Fresh putty on a wall is smoothed by a wide blade that a robot draws over it.

- The holder is a lip, 500 mm long, with five holes for M5 screws 110 mm apart. From the screw row, the lip reaches 14 mm toward the wall.
- A clamp strip 4 mm thick lies on the blade's wall side, under button heads 2.8 mm high. These heads must stay at least 12 mm off the wall.
- The blade trails at 25 degrees to the wall.
- Springs in the holder press it on with 70 N, and with 111 N at most.
- It should give by about a millimetre, to follow the wall, and spring back.
- Water, alkaline putty and fine grit; washed daily.
- It wears, and must be changed on site.
- 100 a year, plus spares.

The blade is a flat spring with one good edge. Hard-rolled 301 stainless strip is springy as bought and does not rust, so I laser cut it, grind only the working edge straight, and then take the burr off every edge and hole. A burr would cut the hand that changes the blade, and score the coat.

It is 500 × 70 mm and 0.6 mm thick. The five 5.5 mm holes lie 12 mm from the back edge, so the working edge is 58 mm beyond them. At 25 degrees the near edges of the screw heads then stay (58 − 5) × sin 25° − 7.4 × cos 25° = 16 mm off the wall, less 1 to 2 mm as the blade bends.

The free length past the lip is 44 mm. At 70 N the blade bends by 63 × 44³ / (3 × 193,000 × 9) = 1.0 mm. At 111 N the stress is about 150 MPa, far below what hard strip bears, so it springs back.

The corners are rounded to 2 mm, so that they do not score the coat. Being flat and plain, a worn blade is cheap to replace.

CAD program (CadQuery, mm):

```python
"""Blade. Its back lies on the holder's lip at z = 0, and the wall is on the +z side. y runs toward the working edge, with the screw row at y = 18."""

import cadquery as cq

CLEAR = {3: 3.4, 4: 4.5, 5: 5.5, 6: 6.6, 8: 9, 10: 11}  # ISO 273, medium


class BEAM:
    l = 500
    screw_xs = (-220, -110, 0, 110, 220)
    screw_at = 18


class BLADE:
    t = 0.6
    w = 70
    start = 6


w = BLADE.w
t = BLADE.t

strip = (
    cq.Workplane("XY")
    .center(0, BLADE.start + w / 2)
    .rect(BEAM.l, w)
    .extrude(t)
    .edges("|Z")
    .fillet(2)
)

blade_screws = (
    cq.Workplane("XY")
    .pushPoints([(x, BEAM.screw_at) for x in BEAM.screw_xs])
    .circle(CLEAR[5] / 2)
    .extrude(t)
)

result = strip.cut(blade_screws)
```
